Owners want to keep cleaning rods on the inside of their gun cabinet's door. Two of these parts, fixed 700 mm apart, one above the other, hold the rods upright.
- Three rods, up to 8 mm thick, with handles up to 32 mm across. They are lifted out upwards.
- The handles rest on the upper part; both parts are the same.
- They are fixed to the door's cover, a flat 1 mm steel sheet, before it is powder coated.
- With the door shut, the edge of a shelf is 43 mm from the cover's face. Parts and handles must stay clear of it.
- Hands and guns pass close by, so there may be no sharp corners.
- Load: under 5 N per rod.
- 4,000 a year.

A small folded angle is enough for this load. I laser cut it from 1.5 mm DC01 and fold it once: a 30 mm ledge for the rods and a 25 mm foot that lies flat on the cover. The foot is there for spot welds, which suit the thin cover and leave no screw heads.

The handles decide the spacing. The three holes are 40 mm apart, so 32 mm handles have 8 mm between them, and the part is 120 mm wide. The holes are 18 mm out from the cover. A handle then clears the cover by 2 mm and reaches out to 34 mm, 9 mm short of the shelf.

Each hole is 10 mm, so an 8 mm rod has 1 mm of play all round and slides through freely. The thin ledge doesn't steer it, though: its tip has to be guided by hand into the lower holder's hole. The ledge's outer corners have a 6 mm radius, and the blank is tumbled to take off the burrs before coating. The foot's two lower corners have the same radius: they stand 1.5 mm proud of the cover, where a hand could catch on them if they were square.

The part in CadQuery (millimetres):

```python
"""Rod holder."""

import cadquery as cq

THIN = 1.5
CORNER_R = 6
ROD_HOLDER_W = 120
ROD_LEDGE = 30
ROD_FOOT = 25
RODS = 3
ROD_HOLE = 10
ROD_OUT = 18

# Bent sheet; the inside radius is one thickness.
holder = (
    cq.Workplane("YZ")
    .polyline([
        (ROD_LEDGE, 0),
        (0, 0),
        (0, -ROD_FOOT),
        (THIN, -ROD_FOOT),
        (THIN, -THIN),
        (ROD_LEDGE, -THIN),
    ])
    .close()
    .extrude(ROD_HOLDER_W / 2, both=True)
    .edges(cq.selectors.NearestToPointSelector((0, 0, 0)))
    .fillet(2 * THIN)
    .edges(cq.selectors.NearestToPointSelector((0, THIN, -THIN)))
    .fillet(THIN)
)

holder = holder.edges("|Z and >Y").fillet(CORNER_R)
holder = holder.edges("|Y and <Z").fillet(CORNER_R)

holder = (
    holder.copyWorkplane(cq.Workplane("XY", origin=(0, ROD_OUT, 0)))
    .rarray(ROD_HOLDER_W / RODS, 1, RODS, 1)
    .hole(ROD_HOLE)
)

result = holder
```
